Four uprights stand at the corners of a robot's equipment cabinet. Each carries its share of a deck with a robot arm on it, about 350 N downward at worst.

From the cabinet's underside as datum, the upright runs to the deck's underside at 470 mm. Rails of 40 x 40 mm butt against its two inner faces at top and bottom, flush with the cabinet's outside. Flat corner plates tie rails and upright together on both outer faces. Their 8.5 mm holes for M8 screws lie 20 mm in from the cabinet's outer edge, and 20, 58 and 96 mm from each end of the upright. The plates cover its outer faces up to 116 mm from each end.

Users will later hang readers, lamps and brackets on it at any height, without drilling. The cabinet rides on a battery vehicle, indoors. We need 800 uprights a year.

"At any height, without drilling" decides it: a stock extruded profile with a slot along every face. Nuts slide to the plates' holes before the deck goes on, so the post itself needs no hole at all. Whatever is added later needs nuts that swivel in through the slot's mouth, because the deck and the plates' nuts then close its ends. On the outer faces the slot is free only from 116 to 354 mm, between the plates; a thing that must hang higher or lower needs a bracket that reaches past the plate.

I take the 40 x 40 mm section. It is flush with the rails, and its slots run 20 mm from the edge, exactly on the line of the holes. The slots are 8.2 mm wide between lips 4.3 mm thick, the common size for M8 nuts.

Strength hardly matters. The section has about 750 mm² of metal, so 350 N gives 0.5 MPa. What matters is the saw cut: 470 mm long, with square ends, because the deck and the frame's squareness depend on them. 6063-T6 is the usual alloy for such profiles and is light enough for a vehicle. No extrusion die has to be bought.

CAD program (CadQuery, mm):

```python
"""Cabinet post, upright along z with its middle at z = 0; the cabinet's underside is at z = -235."""

import cadquery as cq

CAB_H = 470
BAR = 40
SLOT_W, SLOT_LIP, SLOT_DEPTH = 8.2, 4.3, 12.3  # slot 8 of the 40 series

# (u, v, radius) of each corner
HALF_SLOT = [(BAR / 2, SLOT_W / 2, 0.8), (BAR / 2 - SLOT_LIP, SLOT_W / 2, 0.5), (BAR / 2 - SLOT_LIP, 10, 0.8), (12, 10, 1), (BAR / 2 - SLOT_DEPTH, 5.7, 1)]


def at_corner(edge, u, v):
    """Whether an upright edge stands at corner (u, v) of any of the half slots."""
    c = edge.Center()
    near, far = sorted((abs(c.x), abs(c.y)))
    return abs(far - u) < 0.01 and abs(near - v) < 0.01


def profile(length):
    base = cq.Workplane("XY", origin=(0, 0, -length / 2))
    bar = base.rect(BAR, BAR).extrude(length).edges("|Z").fillet(3)

    slot_points = [(u, v) for u, v, r in HALF_SLOT] + [(u, -v) for u, v, r in reversed(HALF_SLOT)]
    slot = base.polyline(slot_points).close().extrude(length)
    for angle in (0, 90, 180, 270):
        bar = bar.cut(slot.rotate((0, 0, 0), (0, 0, 1), angle))
    for u, v, r in HALF_SLOT:
        bar = bar.edges("|Z").filter(lambda e: at_corner(e, u, v)).fillet(r)

    chambers = base.rarray(30, 30, 2, 2).rect(5, 5).extrude(length).edges("|Z").fillet(1)
    return bar.cut(chambers).cut(base.circle(3.4).extrude(length))


result = profile(CAB_H)
```
